- First reduction in the drive gearbox of a small floor robot: it takes the motor's speed down 4 to 1 and passes it to a second stage, also 4 to 1.
- Heights in mm from the top face of the post that it stands on. A fixed 2 mm steel pin rises from the post; the cover is at 9.9.
- Input: acetal pinion, 12 teeth, module 0.5, shift +0.3, at height 5.5 to 9.5, 15 mm away.
- Output: acetal wheel, 48 teeth, module 0.5, shift −0.3, at 0.6 to 3.1, 15 mm away. Its hub, 4.6 across, rises beside this gear to 7.5, and a bearing boss of the cover, 4.65 across, comes down to 7.9.
- About 1,475 rpm; up to 5 mN m, 15 when the motor stalls (3.7 V, 9,000 rpm free, 0.32 A running, 0.95 A stalled).
- Runs in plastics grease.
- Yearly need: 200,000.

Both mates are acetal, so this gear is nylon: unlike plastics wear less on each other. Wheel and pinion are moulded in one, which keeps them concentric and saves a press fit.

The 4 to 1 input calls for 48 teeth and the output for 12. Twelve teeth would be undercut, so the pinion is shifted by +0.3 and the wheel by −0.3, which keeps the centres at 15 mm. The wheel's tip diameter is 24.75 mm and clears the neighbouring hub and boss by 0.3 mm.

The wheel is 2.5 mm wide and lies wholly inside the input pinion's height. Its web is thinned to 1.5 mm. The pinion runs 6.1 mm down to the post and so doubles as a long bearing.

The bore is 2.17 mm on the 2 mm pin, and 0.2 mm of end play remains under the cover. At stall the small teeth carry up to 15 / 3 = 5 N. Over the 2.5 mm width of the output wheel that is 5 / (2.5 × 0.5 × 0.245) = 16 MPa at their roots (Lewis), which nylon bears.

The part in CadQuery (millimetres):

```python
"""First gear. z = 0 is the wheel's underside, 6.1 above the post's top face; names in _Z are heights above the floor that the robot runs on."""

import math
import cadquery as cq

THIN = 1.5  # wall of the inner mouldings
DRAFT = 0.7
RUN_D = 2.12
MODULE, PINION_TEETH, WHEEL_TEETH, SHIFT, ADDENDUM, BACKLASH = 0.5, 12, 48, 0.3, 1, 0.1
WHEEL_ADDENDUM = 1.05  # long teeth keep each stage in mesh through its bearings' play
GEAR_W = 2.5
GEAR_HUB_D = 4.2
SECOND_GEAR_Z = 35
FIRST_GEAR_Z = 40.5
BOX_TOP_Z = 44.3
END_PLAY = 0.2


def lean(high, slope=DRAFT):
    """How far a drafted wall moves over that height."""
    return abs(high) * math.tan(math.radians(slope))


def polar(r, angle):
    return r * math.cos(math.radians(angle)), r * math.sin(math.radians(angle))


def flank(teeth, module, shift, addendum, backlash):
    """(radius, half the tooth's angle) at the root, then at the start, middle and tip of an involute flank of 20 degrees."""
    pitch, pressure = module * teeth / 2, math.radians(20)
    base, root, tip = pitch * math.cos(pressure), pitch + module * (shift - 1.25), pitch + module * (shift + addendum)
    involute = lambda a: math.tan(a) - a
    half = (module * (math.pi / 2 + 2 * shift * math.tan(pressure)) - backlash / 2) / (2 * pitch) + involute(pressure)
    radii = [root, base, (base + tip) / 2, tip]
    return [(r, math.degrees(half - involute(math.acos(base / max(r, base))))) for r in radii]


def spur(teeth, shift=0, module=MODULE, addendum=ADDENDUM):
    """A spur gear's outline, with a tooth on +x."""
    side, step = flank(teeth, module, shift, addendum, BACKLASH), 360 / teeth
    outline = cq.Workplane("XY")
    for k in range(teeth):
        rising, falling = ([polar(r, k * step + s * a) for r, a in side] for s in (-1, 1))
        outline = outline.lineTo(*rising[0]) if k else outline.moveTo(*rising[0])
        outline = (
            outline.lineTo(*rising[1])
            .threePointArc(rising[2], rising[3])
            .lineTo(*falling[3])
            .threePointArc(falling[2], falling[1])
            .lineTo(*falling[0])
        )
    return outline.close()


def turned(profile):
    """Revolves a profile of (radius, z) corners about the z axis."""
    return cq.Workplane("XZ").polyline(profile).close().revolve(360, (0, 0, 0), (0, 1, 0))


def spur_wheel(hub_top, hub_d):
    """A 48-tooth wheel on z = 0 with a recessed web, and its hub up to hub_top."""
    wheel = spur(WHEEL_TEETH, -SHIFT, MODULE, WHEEL_ADDENDUM).extrude(GEAR_W)
    web = turned([(3.4, GEAR_W), (3.8, THIN), (9.6, THIN), (10, GEAR_W)])
    hub = turned([(0, GEAR_W), (hub_d / 2 + lean(hub_top - GEAR_W), GEAR_W), (hub_d / 2, hub_top), (0, hub_top)])
    return wheel.cut(web).union(hub)


def bore(z0, z1, d, lead):
    """A straight pin hole from the mouth at z0 up to z1, with a lead-in chamfer."""
    return turned([(0, z0), (d / 2 + lead, z0), (d / 2, z0 + lead), (d / 2, z1), (0, z1)])


low, top = SECOND_GEAR_Z - 0.6 - FIRST_GEAR_Z, BOX_TOP_Z - END_PLAY - FIRST_GEAR_Z
result = (
    spur_wheel(top, GEAR_HUB_D)
    .union(spur(PINION_TEETH, SHIFT).extrude(low))
    .cut(bore(low, top, RUN_D + 0.05, 0.3))
)
```
